- Two strips leave the end of an air cylinder one above the other: a seal belt of polyamide elastomer, 63 Shore D, and a thin steel dust band. This part lies between them and lets one pair of screws clamp both.
- Heights are from the flat floor under the belt. The belt is 8.8 mm wide. Its web is 1.2 mm high over the middle 2.2 mm, between two ribs that are 2.5 mm high, 3.5 mm apart inside and 4.9 mm over their outsides.
- The dust band is 12 mm wide, with its underside at 3.35 mm.
- The pocket round them is 12.4 mm wide and reaches 18.5 mm from the cylinder's tube, with R1.6 corners at its end.
- Two M3 set screws press on the band from above, 6.5 and 13.5 mm from the tube, with about 170 N each.
- Oil mist and dust; 3,000 a year.

The screws' force has to reach the belt's web without crushing its ribs. A keel 2.6 mm wide therefore hangs between the ribs and reaches down 2.15 mm, exactly to the web. It presses on the web's middle 2.2 mm with 340 / (16.5 × 2.2) = 9 MPa on average, which acetal bears easily. The belt is softer, but it yields only at about 18 MPa.

The top is a plate 12 mm wide and 0.8 mm thick, which supports the dust band over its full width. Its underside stays 0.05 mm above the ribs. Rails along both edges stop 0.4 mm above the floor, so the keel takes the load.

At 16.5 mm long, the clamp lies under both screws and clears the pocket's end. It is injection moulded and parted on its flat top, so keel and rails come out of one half of the mould.

CAD program (OpenSCAD, mm):

```openscad
// Belt clamp. z = 0 is its top, which carries the band; the keel presses the belt between its ribs.

$fn = 96;

EDGE = 0.4;  // the rails' gap above the floor
TUBE_H = 26;
BORE_H = 16;
BORE_Z = 14.5;
BORE_TOP = BORE_Z + BORE_H / 2;
BAND_T = 0.15;
BAND_Z = TUBE_H - BAND_T;  // underside of the dust band, whose top is flush with the top of the tube
CLAMP_L = 16.5;
CLAMP_W = 12;
CLAMP_T = 0.8;
CLAMP_RAIL = 1.2;
WEB_W = 2.6;
BELT_T = 1.2;
SIDES = [1, -1];

// box centred in x and y, hanging down from z = 0
module box_down(l, w, h) {
    translate([-l / 2, -w / 2, -h])
        cube([l, w, h]);
}

module clamp() {
    union() {
        box_down(CLAMP_L, CLAMP_W, CLAMP_T);
        box_down(CLAMP_L, WEB_W, BAND_Z - BORE_TOP - BELT_T);
        for (s = SIDES)
            translate([0, s * (CLAMP_W - CLAMP_RAIL) / 2, 0])
                box_down(CLAMP_L, CLAMP_RAIL, BAND_Z - BORE_TOP - EDGE);
    }
}

clamp();
```
